This plate is the fixed half of a vibration mount that carries a 3.2 kg camera rig under a drone. The rig hangs from a second plate above, which rests on rubber balls. Positions are (x, y) from the centre.

- Sixteen balls button into 9 mm holes in 3 mm sheet: at x = ±60 and at y = ±74, four in each row, at -31.5, -10.5, 10.5 and 31.5 along it.
- Four rail clamps sit on top, each held by two M3 screws from below, at (±54, ±47) and (±54, ±63).
- The rig's 44 mm column passes down through the centre and must sway freely.
- Rubber grommets of 16 mm, centred at (±73, ±55), reach in to x = ±68.5 and dip to the plate's level.
- Each ball presses with 2 N in hover and up to 7.4 N when the drone leans.
- 120 a year, used outdoors in dry weather.

The balls set the sheet at 3 mm, and they need smooth holes in a flat plate. Phenolic laminate, routed, gives both without tooling.

The loads all lie near the rim, so the plate becomes a frame: 137 x 165 mm outside with a 96 x 124 mm window. The column then has 26 mm of room fore and aft and 40 mm sideways. The frame is 20.5 mm wide on every side, which leaves 4 mm outside each ball hole and 7.5 mm inside.

No ball sits at the corners, so they are cut off by 24 mm and rounded. The clamp screws nearest the corners still have over 5 mm of edge. At the four grommets, 18 mm round notches take 3.5 mm out of the long edges, because a straight edge at 68.5 mm would just touch the rubber. The clamps stand close to the ends of the ball rows, so the frame carries the load over a short distance.

The model, in FreeCAD:

```python
"""Isolator base."""

import FreeCAD as App
import Part
from FreeCAD import Vector

THICK_SHEET = 3
CLEAR = {2: 2.2, 2.5: 2.7, 3: 3.2, 4: 4.3}
RAIL_Y = 55
HANGER_X = 73
SADDLE_X = 54
SADDLE_BOLT = 8
BALL_NECK = 9
BALL_X, BALL_Y, BALL_PITCH, BALL_ROW, BALL_RIM = 60, 74, 21, 4, 8.5  # a row on each of four sides


def mirrored(x, y):
    return [(x, y), (-x, y), (-x, -y), (x, -y)]


def holes(points, diameter):
    """Round holes through the sheet."""
    return [Part.makeCylinder(diameter / 2, THICK_SHEET, Vector(x, y, 0)) for x, y in points]


def plate(x, y):
    """A sheet centred on the origin, x and y being half its sides."""
    return Part.makeBox(2 * x, 2 * y, THICK_SHEET, Vector(-x, -y, 0))


def upright(shape):
    """The edges that run through the sheet's thickness."""
    return [e for e in shape.Edges if e.BoundBox.ZLength > THICK_SHEET / 2]


SADDLE_SCREWS = mirrored(SADDLE_X, RAIL_Y - SADDLE_BOLT) + mirrored(SADDLE_X, RAIL_Y + SADDLE_BOLT)
BALL_STEPS = [BALL_PITCH * (k - (BALL_ROW - 1) / 2) for k in range(BALL_ROW)]
BALLS = [p for step in BALL_STEPS for side in (-1, 1) for p in ((side * BALL_X, step), (step, side * BALL_Y))]
ISOLATOR_X = BALL_X + BALL_RIM
ISOLATOR_Y = BALL_Y + BALL_RIM

outline = plate(ISOLATOR_X, ISOLATOR_Y)
outline = outline.makeChamfer(24, upright(outline))
outline = outline.makeFillet(10, upright(outline))

window = plate(BALL_X - 12, BALL_Y - 12)
window = window.makeFillet(12, upright(window))

cutters = [window]
cutters += holes(mirrored(HANGER_X + 1, RAIL_Y), 18)  # clear of the hangers' grommets
cutters += holes(BALLS, BALL_NECK)
cutters += holes(SADDLE_SCREWS, CLEAR[3])

result = outline.cut(cutters).removeSplitter()
Part.show(result)
```
